A robot's outer arm carries a yielding stop that hits the side of the inner arm just past the end of the elbow's travel. This part is its rigid core. Datum: the top face of the inner arm, heights upward.

- A urethane bush, 50 outside, 20 inside and 50 long, stands in the outer arm from height 11 to 61. The part is bonded in it and is put in from above.
- Below the bush, the opening in the outer arm is Ø40.
- A urethane sleeve, 22 outside, 16 inside and 15 long, covers the part where it strikes. It must overlap the inner arm's side by about 11 mm, and be replaceable from below.
- The blow is up to 25 kN sideways, and the bush lets the part lean.
- Dry hall; 400 needed yearly.

The bush should absorb the energy, so the core must stay straight while it leans. Under 25 kN the bending peaks about 10 mm inside the bush, at roughly 530 N m. On Ø20 that is some 675 MPa, which would leave a structural steel bent. I use quenched and tempered 42CrMo4.

The part is round throughout, so it is turned from bar and zinc-plated. It is 74 mm long. The Ø20 shank fills the bush, and a Ø26 head, 2 mm high, rests on top of it, so the peg can't drop out if the bond fails.

The last 15 mm is Ø16 for the sleeve, which slides on from below against a short cone. The cone replaces a sharp shoulder near the loaded end. The tip reaches 11 mm below the inner arm's top, which gives the overlap. A 0.5 mm chamfer there helps the sleeve on.

The part in build123d (millimetres):

```python
"""Stop peg. Hangs by its head in the bush; z = 0 is its tip."""

from types import SimpleNamespace as Sizes
from build123d import *

LEAD_IN = 0.5  # chamfer of seats and spigots
STOP_Z = 491
PEG_Z = 472
PEG, PEG_SLEEVE, PEG_BUSH = Sizes(d=20, tip=16, head=26, head_h=2), (22, 16, 15), (50, 20, 50)
SOCKET = Sizes(r=33, floor=STOP_Z + 3, mouth=40, top=542, rib=534)
PEG_L = SOCKET.floor + PEG_BUSH[2] - PEG_Z


def lathe(profile, mode=Mode.ADD):
    with BuildSketch(Plane.XZ) as half:
        Polygon(*profile, align=None)
    revolve(half.sketch, Axis.Z, mode=mode)


tip, shank, head, step, c = PEG.tip / 2, PEG.d / 2, PEG.head / 2, PEG_SLEEVE[2], LEAD_IN
with BuildPart() as part:
    lathe([(0, 0), (tip - c, 0), (tip, c), (tip, step), (shank, step + shank - tip), (shank, PEG_L), (head, PEG_L), (head, PEG_L + PEG.head_h), (0, PEG_L + PEG.head_h)])

result = part.part
```
